This ring joins a gripper's magnet housing to the actuator above and carries the whole load. z = 0 is the housing's top face; angles run from +x.

- Below: a 30 mm bore, free down to z = -2.3. Four M2.5 threads, 6 mm deep, at radius 17.5 mm, 60, 120, 240 and 300 degrees. A 2.5 mm pin stands 4 mm proud at 90 degrees, radius 17.5 mm.
- Inside: a turning flange, 27.6 mm across, with a thrust washer on it that needs a ceiling at z = 2.7. Its 13.8 mm boss rises to z = 9.2 at most and carries an 11 x 1.5 O-ring at z = 5.3, for a 14 mm bore. A 5.8 mm shaft end comes down into it.
- Above: a 42 mm actuator rests at z = 17, with a 27.96 mm boss 6.5 mm long. A ball bearing lies flush with the boss's end; its inner ring, 8.2 mm across, turns and must stay free. Three M4 screws enter 11 mm at radius 18 mm, -90, 30 and 150 degrees. A 2.5 x 8 mm pin at 180 degrees, radius 17.5 mm, locates it.

Loads: 727 N pull, and 157 N sideways at z = -24.2. Keep it light; 1,500 a year.

Three steps of bore do most of the work here, so the ring is turned from 6061 bar in two chuckings, then drilled from both faces and anodised. Aluminium keeps it light.

A 29.96 mm spigot, 1.3 mm long, centres it in the housing. Its 28.2 mm bore clears the flange by 0.3 mm all round and ends in the ceiling at 2.7 mm. The 14 mm bore has a lead-in for the O-ring and runs to 9.5 mm, 0.3 mm above the boss at its highest. From above, a 28 mm recess is 6.6 mm deep, so the actuator seats on its rim and not on its boss.

The M2.5 heads sink into counterbores 5 mm across and 6 mm deep, which leave 1 mm of wall on either side. With 11 mm under the head, a 16 mm screw enters the housing by 5 mm.

The M4 threads are 12.2 mm deep, so the screws clamp before they bottom. A straight pull puts 727 / 3 = 242 N on each. The upper pin is pressed in; the lower one slips in.

The model, in OpenSCAD:

```openscad
// Intermediate ring. Closes the magnet chamber, and carries the load from the housing screws to the cap screws.

$fn = 96;
EPS = 0.01;

BODY_D = 42;
POLE_H = 24.2;
MID_H = 17;
Z_MID = POLE_H;
EDGE = 0.2;  // broken edge
LEAD = 0.3;  // lead-in
SEAL_LEAD = [0.35, 1];
PILOT_PLAY = 0.04;  // off the diameter of each spigot
FLOAT = 0.1;  // play of what must not be clamped
DRILL_POINT = 140;
REAM_STOCK = 0.15;  // a reamed hole is drilled so much smaller
REAM_ROOM = 0.6;  // and so much deeper
PRESS = -0.02;  // reamers under and over a pin's size
SLIP = 0.02;
TAP_DRILL = 3.3;  // M4
CLEAR_DRILL = 2.9;  // M2.5
MAGNET_BORE = 30;
FIXED_H = 9.2;  // heights of the two magnets in the housing, lower and upper
TURNING_H = 10.8;
LIP_H = 0.5;
DISC_T = 0.5;
END_FLOAT = 0.4;  // above the thrust washer; outlasts the tolerances of magnets, discs and glue
Z_FIXED = LIP_H + DISC_T;
Z_SLIP = Z_FIXED + FIXED_H;
Z_TURNING = Z_SLIP + DISC_T;
Z_HUB = Z_TURNING + TURNING_H;
FLANGE_H = 4;
HUB_BORE = 14;
HUB_H = 11.5;
WASHER_T = 1;
ROOM_D = 28.2;
MID_SPIGOT_H = 1.3;
ROOM_H = Z_HUB + FLANGE_H + WASHER_T + END_FLOAT - Z_MID;
HUB_BORE_H = Z_HUB + HUB_H + END_FLOAT + 0.3 - Z_MID;
INNER_CIRCLE_R = 17.5;  // housing screws and locating pins
HOUSING_ANGLES = [60, 120, 240, 300];
HOUSING_CBORE = [5, 6];
LOCATING_PIN = 2.5;
POLE_PIN_ANGLE = 90;
ACTUATOR_PIN_ANGLE = 180;
PIN_SEAT = 4;  // depth where it is pressed in
PIN_SOCKET = 4.5;  // and where it slips in
FLOOR_Z = 0.5;
BEARING_W = 3.5;
RELIEF_D = 11;
SEAT_DEPTH = 3.5;
LOWER_BOSS_D = 28;  // the actuator's boss, which holds the bearing
LOWER_BOSS_H = SEAT_DEPTH + BEARING_W - FLOOR_Z;
SCREW_CIRCLE_R = 18;
CAP_SCREW_ANGLE = -90;
CAP_SCREW = 4;
MID_THREAD = [12.2, 14.3];

module polar(r, angle, z) {
    rotate(angle) translate([r, 0, z]) children();
}

// Holes go down from z = 0.
module countersink(mouth) {
    translate([0, 0, -mouth / 2])
        cylinder(r1 = 0, r2 = mouth / 2 + EPS, h = mouth / 2 + EPS);
}

module drilled(d, depth, point = true) {
    tip = point ? d / 2 / tan(DRILL_POINT / 2) : 0;
    rotate_extrude()
        polygon([[0, -depth - tip], [d / 2, -depth], [d / 2, EPS], [0, EPS]]);
}

module tapped(d, depth, drill_depth) {
    drilled(TAP_DRILL, drill_depth);
    drilled(d, depth, point = false);
    countersink(d + 2 * EDGE);
}

module reamed(d, fit, depth) {
    drilled(d - REAM_STOCK, depth + REAM_ROOM);
    drilled(d + fit, depth, point = false);
    translate([0, 0, EDGE]) countersink(d + 2 * (LEAD + EDGE));
}

MID_RECESS_Z = MID_H - LOWER_BOSS_H - FLOAT;
SPIGOT_R = (MAGNET_BORE - PILOT_PLAY) / 2;

// (r, z) points, the outside from bottom to top, the bore from top to bottom
MID_OUTSIDE = [
    [SPIGOT_R - LEAD, -MID_SPIGOT_H],
    [SPIGOT_R, -MID_SPIGOT_H + LEAD],
    [SPIGOT_R, 0],
    [BODY_D / 2 - EDGE, 0],
    [BODY_D / 2, EDGE],
    [BODY_D / 2, MID_H - EDGE],
    [BODY_D / 2 - EDGE, MID_H],
];
MID_BORE = [
    [LOWER_BOSS_D / 2 + LEAD, MID_H],
    [LOWER_BOSS_D / 2, MID_H - LEAD],
    [LOWER_BOSS_D / 2, MID_RECESS_Z],
    [RELIEF_D / 2, MID_RECESS_Z],
    [RELIEF_D / 2, HUB_BORE_H],
    [HUB_BORE / 2, HUB_BORE_H],
    [HUB_BORE / 2, ROOM_H + SEAL_LEAD[1]],
    [HUB_BORE / 2 + SEAL_LEAD[0], ROOM_H],
    [ROOM_D / 2, ROOM_H],
    [ROOM_D / 2, -MID_SPIGOT_H + LEAD],
    [ROOM_D / 2 + LEAD, -MID_SPIGOT_H],
];

difference() {
    rotate_extrude($fn = 192) polygon(concat(MID_OUTSIDE, MID_BORE));

    // housing screws
    for (a = HOUSING_ANGLES)
        polar(INNER_CIRCLE_R, a, MID_H) {
            drilled(CLEAR_DRILL, MID_H + EPS, point = false);
            drilled(HOUSING_CBORE[0], HOUSING_CBORE[1], point = false);
        }

    // cap screws
    for (k = [0:2])
        polar(SCREW_CIRCLE_R, CAP_SCREW_ANGLE + 120 * k, MID_H)
            tapped(CAP_SCREW, MID_THREAD[0], MID_THREAD[1]);

    // locating pins, to the actuator above and the pole below
    polar(INNER_CIRCLE_R, ACTUATOR_PIN_ANGLE, MID_H)
        reamed(LOCATING_PIN, PRESS, PIN_SEAT);
    polar(INNER_CIRCLE_R, POLE_PIN_ANGLE, 0)
        rotate([180, 0, 0]) reamed(LOCATING_PIN, SLIP, PIN_SOCKET);
}
```
